In a robot's wrist, one ring holds the output bearing and the fixed ring of a strain wave gear, and keeps the grease in. Datum: the wrist's front face, z = 0, output towards positive z.

- Wrist: 64 mm across, bore 50.04 mm; eight M3 on 56 mm and a 2.5 mm dowel on that circle. The screws come from the front, through a loose collar.
- Bearing: 41 mm outside, 8 mm wide, from z = 6 to 14. Only its outer ring may be touched, and it must also centre the collar.
- Gear ring: seat at z = -15.5, 50 mm across; 39 mm centring lip, 2 mm long, pointing forwards; six M3 on 44 mm.
- Gear cup: 35.3 mm across, flexing by a few tenths, turns inside.
- Peak torque 28 N m. Grease must not pass either fixed joint.
- 40 pieces a year.

Bearing and gear must share one axis, so both seats belong in one turned piece. It is 6061-T6, anodised black.

A 64 mm flange lies on the wrist's face and a 50 mm sleeve runs back into its bore. The bearing's 41 mm seat starts at z = 6 and the flange ends at 12.92. So 1.08 mm of the bearing stands out, and the collar centres itself on that.

Behind the bearing the bore narrows to 36.5 mm. That makes a 2.25 mm shoulder under the outer ring and leaves 0.6 mm round the gear's cup. At the back it opens to 39 mm for the gear ring's lip, 2.75 mm deep. The lip fills 2 mm, and the last 0.75 mm squeezes a 1 mm O-ring.

A groove 1.2 mm deep round the sleeve takes a 1.5 mm O-ring against the wrist's bore. The gear's M3 holes are drilled 9.5 mm deep and end 1 mm short of that groove.

The part in build123d (millimetres):

```python
"""Wrist bearing housing."""

import math
from types import SimpleNamespace as Sizes
from build123d import *

METRIC = {  # ISO 261 pitch, tap drill, clearance hole; ISO 4762 head and key
    2.5: Sizes(pitch=0.45, core=2.05, clear=2.9, head=4.5, key=2),
    3: Sizes(pitch=0.5, core=2.5, clear=3.4, head=5.5, key=2.5),
    4: Sizes(pitch=0.7, core=3.3, clear=4.5, head=7, key=3),
    5: Sizes(pitch=0.8, core=4.2),
    12: Sizes(pitch=1.5, core=10.5),
    16: Sizes(pitch=1.5, core=14.5),
}
DOWEL = Sizes(d=2.5, long=6)
CLAMP_NIP, CLAMP_SHIM = 0.08, 0.2
EDGE = 0.4  # chamfer of turned edges
TURNTABLE = Sizes(d=76, high=8, gap=0.5, pcd=68, screws=6, sink=4.5, sight=2.5, dowel=30)  # sight: holes in the rim, at the screws' heads
ACCESS = Sizes(d=6, angle=30)  # holes up through the neck and its rings, for the turntable's screws and their driver
WRIST = Sizes(d=64, front=39, part=27, end=37, room=54, stem_d=55, stem=34, pilot=36, pocket=36, cap_screw=180)
CABLE_WAY = 10  # from a stem's pocket to the room under the cap
GEAR_17 = Sizes(name="strain wave reducer, cup component set 17, 100 to 1, 24 N m, with 48 h6 pilots", od=60, wide=6.5, pilot=48, lip=2.5, pcd=54, screws=12, pitch_d=43.18, cup=21.4, boss=27.2,
                spigot=3, bore=11, boss_pcd=19, hub=18.8, proud=4.6, shaft=8, grams=(70, 30, 45), rated=24, peak=54)
GEAR_14 = Sizes(name="strain wave reducer, cup component set 14, 100 to 1, 7.8 N m, with 39 h6 pilots and an 8 H7 bore", od=50, wide=6, pilot=39, lip=2, pcd=44, screws=6, pitch_d=35.56, cup=18.5, boss=23,
                spigot=2.4, bore=11, boss_pcd=17, hub=14.6, proud=4, shaft=8, grams=(40, 18, 27), rated=7.8, peak=28)
MOTOR_60 = Sizes(name="frameless torque motor 60 x 10, bore 33, 0.5 N m, Hall sensors", od=60, stack=10, head=4.5, gap_d=43, bore=33, rim=1.8, wire=1.6, grams=(67.9, 70, 53.6, 2.4))
MOTOR_50 = Sizes(name="frameless torque motor 50 x 8, bore 26, 0.25 N m, Hall sensors", od=50, stack=8, head=4, gap_d=35, bore=26, rim=1.6, wire=1.4, grams=(39.6, 43, 32.5, 1.9))
OVERHANG = 2
HALL_BOARD = 2.5
ROLLER_30 = Sizes(name="crossed roller bearing 30 x 55 x 10, split outer ring, 8.36 kN", bore=30, od=55, wide=10, pitch_d=42.1, roller=3.8, shim_bore=45, grams=(70.7, 49.3))
ROLLER_25 = Sizes(name="crossed roller bearing 25 x 41 x 8, split outer ring, 3.83 kN", bore=25, od=41, wide=8, pitch_d=32.7, roller=3, shim_bore=35, grams=(29, 21))
WAVE_19 = Sizes(name="wave spring washer for bearing 626, 18.6 x 15.3 x 0.25, 25 N", od=18.6, bore=15.3, thick=0.25, high=1, grams=0.17)  # 1.9 high when free
WAVE_16 = Sizes(name="wave spring washer for bearing 625, 15.6 x 12.8 x 0.2, 20 N", od=15.6, bore=12.8, thick=0.2, high=0.9, grams=0.12)  # 1.9 high when free
BALL_6800 = Sizes(name="deep groove ball bearing 6800-2RS C3, 10 x 19 x 5", bore=10, od=19, wide=5, race=12.9, ball=2.4, grams=(3.2, 2.4), wave=WAVE_19)  # both sizes are sealed, and keep the gear's grease from the motor
BALL_688 = Sizes(name="deep groove ball bearing 688-2RS C3, 8 x 16 x 5", bore=8, od=16, wide=5, race=10.6, ball=2.4, grams=(2.3, 1.7), wave=WAVE_16)
ROD_D = 3
ROD_SEAL = Sizes(bore=ROD_D, od=6, wide=2, wall=0.4, grip=0.1)
NOSE = 4  # of a rotor shaft, past the wave generator
FRICTION_SHIM = 0.15  # between cup and hub, where six M3 hold 85 N m with it; and on both sides of the roller bearing's inner ring, where six M4 hold 190 and the wrist's five M3 45
CUP_RELIEF = 0.65  # with the shim and the cup's own step, 1 mm for its floor to flex
WINDING_ROOM = 1  # round the end windings, and twice that to the steel screw heads
WALL = Sizes(thick=5, bore=20, window=8)  # behind the motor; its window and its slot pass the motor's two plugs
SLEEVE_GROOVE = Sizes(deep=1.2, wide=2, at=-3, cord=1.5)
FACE_GROOVE = Sizes(deep=0.75, cord=1)
RING = Sizes(thick=6, gap=1, sink=3.2, notch=6, pilot=1)  # the black joint rings
BOARD = Sizes(d=51, thick=1.6, flats=(42, 44), bay=16.5, bay_wide=19, bay_corner=1, posts=44, hole=2.7, clear=9.5)
MAGNET = Sizes(d=6, thick=2, gap=2.2, holder=7.5, proud=0.3, socket=2, rod_gap=0.2)


def drive(**sizes):
    """A drive's stations along its axis, from the output back to the board."""
    g = Sizes(**sizes)
    g.bore = g.gear.od + 0.04  # the stator is bonded in it
    g.ring_top = g.ring - CLAMP_NIP
    g.roller_top = g.ring + RING.pilot
    g.ledge = g.roller_top + CLAMP_SHIM
    g.roller_low = g.roller_top - g.roller.wide
    g.hub_top = g.roller_top + 2.5
    g.cup_seat = g.roller_low - g.collar_thick - CUP_RELIEF
    g.cup_end = g.cup_seat - FRICTION_SHIM
    g.spline_front = g.cup_end - g.gear.cup
    g.spline_back = g.spline_front - g.gear.wide
    g.rod_seal = g.spline_front + NOSE - ROD_SEAL.wide - 0.3
    g.front_seal = g.spline_front + g.gear.lip + FACE_GROOVE.deep
    g.face_ring = g.gear.pilot - 2 * FACE_GROOVE.cord
    g.flange_back = g.spline_back - 3
    g.ball_front = g.spline_back - 6
    g.stack_front = g.flange_back - 3 - 2 * WINDING_ROOM - g.motor.head
    g.stack_back = g.stack_front - g.motor.stack
    g.rotor_back = g.stack_back - OVERHANG
    g.set_screw = g.rotor_back - 4.5
    g.tail = g.rotor_back - 7.5
    g.wall_front = g.stack_back - g.motor.head - HALL_BOARD - 1
    g.wall_back = g.wall_front - WALL.thick
    g.board = g.wall_back - g.standoff
    g.shaft_end = g.board + BOARD.clear
    g.magnet = g.board + MAGNET.gap
    g.rod_end = g.magnet + MAGNET.thick + MAGNET.rod_gap
    g.leads_r = (g.motor.od / 2 - g.motor.rim + g.motor.gap_d / 2 + 1.3) / 2
    g.window_r = g.gear.od / 2 - CABLE_WAY / 2
    g.cable_way = g.wall_back - g.way_back
    g.wires = g.cable_way + 1.2
    return g


LARGE = drive(gear=GEAR_17, motor=MOTOR_60, roller=ROLLER_30, ball=BALL_6800, ring=10, clamp=RING.thick, brake=True, cup_room=45, hub_collar=38, collar_thick=3.2,
              hub_m=4, hub_pcd=21, hub_screws=6, dowel=(5.5, 0), body=46, neck=40, boss=24, bell=26, sleeve_ring=57, ring_screw=20, way_back=1, bush_sunk=4, slot_r=23.5, slot=21, standoff=20)
SMALL = drive(gear=GEAR_14, motor=MOTOR_50, roller=ROLLER_25, ball=BALL_688, ring=13, clamp=8, brake=False, cup_room=36.5, hub_collar=31, collar_thick=2.2,
              hub_m=3, hub_pcd=13.5, hub_screws=5, dowel=(6.75, 30), body=37, neck=32, boss=20, bell=22, sleeve_ring=47, ring_screw=25, way_back=-2.5, bush_sunk=2, slot_r=19, slot=18, standoff=10)
BASE_JOINT = Sizes(name="Base", drive=LARGE, d=TURNTABLE.d, clamp_d=TURNTABLE.d, pcd=TURNTABLE.pcd, screws=12, grease=60)  # sunk in the neck
WRIST_JOINT = Sizes(name="Wrist", drive=SMALL, d=WRIST.d, clamp_d=WRIST.d, pcd=WRIST.d - 8, screws=8, grease=None)
DOWN = (Align.CENTER, Align.CENTER, Align.MAX)
FLIP = Rot(180, 0, 0)


def polar(r, angle):
    return r * math.cos(math.radians(angle)), r * math.sin(math.radians(angle))


def circle(pcd, count, start=None):
    """Points on a bolt circle; without a start they straddle the x axis."""
    return [polar(pcd / 2, (180 / count if start is None else start) + k * 360 / count) for k in range(count)]


def on_top(z, points):
    return [Pos(x, y, z) for x, y in points]


def under(z, points):
    return [Pos(x, y, z) * FLIP for x, y in points]


def around(d, z, count, start=0):
    return [Rot(0, 0, start + k * 360 / count) * Pos(d / 2, 0, z) * Rot(0, 90, 0) for k in range(count)]


def drilled(places, d, depth, through=True, lead=0):
    """lead: how far the metal may rise round the mouth, on a slant or in a hollow."""
    return Sizes(places=places, d=d, depth=depth, through=through, lead=lead, m=0, ream=0)


def tapped(places, m, thread, depth=None, lead=0):
    """Without a depth for the drill, the hole is tapped through."""
    return Sizes(places=places, d=METRIC[m].core, depth=depth or thread, through=not depth, lead=lead, m=m, thread=thread, ream=0)


def reamed(places, d, depth, through=False):
    return Sizes(places=places, d=round(d - 0.2, 1), depth=depth + (0 if through else 0.8), through=through, lead=0, m=0, ream=d, thread=depth)


def cut_holes(*patterns):
    """Holes in the part that is being built; threads are plain, at their major diameter."""
    for p in patterns:
        with Locations(*[place * Pos(0, 0, p.lead) for place in p.places]):
            Cylinder(p.d / 2, p.depth + p.lead, align=DOWN, mode=Mode.SUBTRACT)
            if p.m or p.ream:
                Cylinder((p.m or p.ream) / 2, p.thread + p.lead, align=DOWN, mode=Mode.SUBTRACT)


def turned(top, outside, inside, edge=EDGE, bevel=0):
    """bevel: a larger chamfer round the top."""
    return Sizes(top=top, low=outside[-1][1], outside=outside, inside=inside, edge=edge, bevel=bevel)


def contour(shape, inner=False):
    """The outside or the inside as points (r, z) from the top down, with a chamfer on every edge that stands out."""
    steps, way = (shape.inside, 1) if inner else (shape.outside, -1)
    points, start = [], shape.top
    for k, (d, end) in enumerate(steps):
        for z, along, neighbour in ((start, -1, k - 1), (end, 1, k + 1)):
            face = way * (steps[neighbour][0] - d) / 2 if 0 <= neighbour < len(steps) else math.inf
            if not 0 <= neighbour < len(steps):
                face = (shape.outside[0 if along < 0 else -1][0] - shape.inside[0 if along < 0 else -1][0]) / 2
            c = round(min(shape.edge, 0.3 * face, 0.4 * (start - end)), 2) if face > 0 and d else 0
            if z == shape.top and not inner:
                c = max(c, shape.bevel)
            points += [(d / 2 + way * c, z), (d / 2, z + along * c)][::-along] if c else [(d / 2, z)]
        start = end
    return points


def section(shape):
    with BuildSketch(Plane.XZ) as sketch:
        with BuildLine():
            Polyline(*contour(shape), *contour(shape, inner=True)[::-1], close=True)
        make_face()
    return sketch.sketch


def groove(d, top, wide):
    with BuildSketch(Plane.XZ) as sketch:
        with Locations((d / 2, top)):
            Rectangle(5, wide, align=(Align.MIN, Align.MAX))
    return sketch.sketch


def grease_place(j, d):
    return around(d, j.drive.roller_low + j.drive.roller.wide / 2, 1, j.grease)


def access_holes(z, depth, face=on_top):
    return drilled(face(z, circle(TURNTABLE.pcd, TURNTABLE.screws, ACCESS.angle)), ACCESS.d, depth)


def bearing_housing_shape(j):
    g = j.drive
    return turned(g.ring_top, [(j.d, 0), (g.gear.od, g.spline_front)], [(g.roller.od, g.roller_low), (g.cup_room, g.front_seal), (g.gear.pilot, g.spline_front)])


def sleeve_groove(g):
    return g.gear.od - 2 * SLEEVE_GROOVE.deep, SLEEVE_GROOVE.at, SLEEVE_GROOVE.wide


def bearing_housing_holes(j):
    """Those along the axis through the ring, and those for the circular spline."""
    g = j.drive
    ring = [drilled(on_top(g.ring_top, circle(j.pcd, j.screws)), METRIC[3].clear, g.ring_top), reamed(on_top(g.ring_top, [(j.pcd / 2, 0)]), DOWEL.d, g.ring_top, through=True)]
    return Sizes(ring=ring + [access_holes(g.ring_top, g.ring_top)] * (j is BASE_JOINT), spline=tapped(under(g.spline_front, circle(g.gear.pcd, g.gear.screws)), 3, 8, 9.5))


def grease_hole(j):
    return tapped(grease_place(j, j.d), 3, 6, (j.d - j.drive.roller.od) / 2 + 0.5)


j = WRIST_JOINT

holes = bearing_housing_holes(j)
with BuildPart() as ring:
    revolve(section(bearing_housing_shape(j)), axis=Axis.Z)
    revolve(groove(*sleeve_groove(j.drive)), axis=Axis.Z, mode=Mode.SUBTRACT)
    cut_holes(*holes.ring, holes.spline)
    if j.grease:
        cut_holes(grease_hole(j))

result = ring.part
```
